On the screw of a press cylinder, a locknut clamps the thrust bearings' inner rings. This ring passes the clamp force on and gives a shaft seal something to run on. Distances run rearward from the last inner ring.

- Inner ring: 25 mm bore, 40 mm outside.
- Screw journal: 25 h5; an M25 x 1.5 thread begins at 9 mm.
- Seal: for a 32 mm shaft, lying between 2 and 9 mm. It sits in the cover named below and is pushed on over this ring from the rear, lip first.
- Locknut: 38 mm outside, 10.5 mm long, tightened to 40 N m, about 8 kN. A hook spanner must reach it behind a cover whose rear face lies at 15.5 mm and whose bore is 40 mm.
- It turns at 1,500 rpm in grease.
- When the ram is driven back onto its rear stop, the screw is pulled forward with up to 25 kN, which passes through the locknut and this ring to the bearings.
- 200 are needed a year.

The seal decides the material. Its lip rubs at π × 0.032 × 25 = 2.5 m/s and would wear a groove in soft steel. The ring is 100Cr6, turned, hardened to 58 HRC and ground to 32 mm where the lip runs.

Length is the free choice. At 12 mm the ring reaches 3 mm past the seal and covers the start of the thread. It also puts the locknut's far end at 22.5 mm, 7 mm behind the cover, where a hook spanner can grip.

Both faces are ground as well, because a face out of square would bend the screw when the nut is tightened. The bore is 25.05 mm and slides over the journal, so the faces do the aligning. After 0.5 mm chamfers the front face has 222 mm², so the clamp presses on it with 8,000 / 222 = 36 MPa. Clamp and pull together make at most 33,000 / 222 = 149 MPa there, which is little for hardened steel.

The lip comes on over the rear edge, and a seal for a 32 mm shaft needs a lead-in that starts at 29 mm. A 0.5 mm chamfer would leave 31 mm there, 2 mm too much, and could damage the lip. So the ring's last 3 mm taper from 32 to 29 mm, and the corner toward the lip's track is rounded with a 1 mm radius. The rear face keeps π/4 × (29² − 26.05²) = 128 mm² and bears at most 33,000 / 128 = 258 MPa, which the locknut's steel stands too.

The model, in build123d:

```python
"""Spacer; z = 0 is the face at the locknut, and z runs forward to the inner ring at z = 12."""

import math
from build123d import *

EDGE = 0.5
BEARING_BORE = 25
SPACER_D, SPACER_L = 32, 12
SEAL_LEAD_D, SEAL_LEAD_L, SEAL_LEAD_R = 29, 3, 1  # the seal's lip comes on over this taper and its rounded corner
SPACER_OUTSIDE = [(SEAL_LEAD_D, 0), (SPACER_D, SEAL_LEAD_L), (SPACER_D, SPACER_L, EDGE)]
SPACER_INSIDE = [(BEARING_BORE + 0.05, 0, EDGE), (BEARING_BORE + 0.05, SPACER_L, EDGE)]


def contour(profile, inside=False):
    """A turned profile as (radius, z) points, with its chamfers cut."""
    points = [(corner[0] / 2, corner[1]) for corner in profile]
    face = 1 if inside else -1
    chain = [(points[0][0] + face, points[0][1]), *points, (points[-1][0] + face, points[-1][1])]
    result = []
    for corner, before, (r, z), after in zip(profile, chain, points, chain[2:]):
        if len(corner) == 2:
            result.append((r, z))
            continue
        for other in (before, after):
            share = corner[2] / math.dist(other, (r, z))
            result.append((r + (other[0] - r) * share, z + (other[1] - z) * share))
    return result


def half_section(outside, inside=None):
    """The sketch of a turned piece; without an inside it is solid."""
    inside = inside or [(0, outside[0][1]), (0, outside[-1][1])]
    with BuildSketch(Plane.XZ) as section:
        with BuildLine():
            Polyline(*contour(outside), *reversed(contour(inside, True)), close=True)
        make_face()
    return section.sketch


with BuildPart() as spacer:
    revolve(half_section(SPACER_OUTSIDE, SPACER_INSIDE), Axis.Z)
    widest = spacer.edges().filter_by(GeomType.CIRCLE).group_by(SortBy.RADIUS)[-1]
    fillet(widest.sort_by(Axis.Z)[0], SEAL_LEAD_R)  # where the taper meets the lip's track

result = spacer.part
```
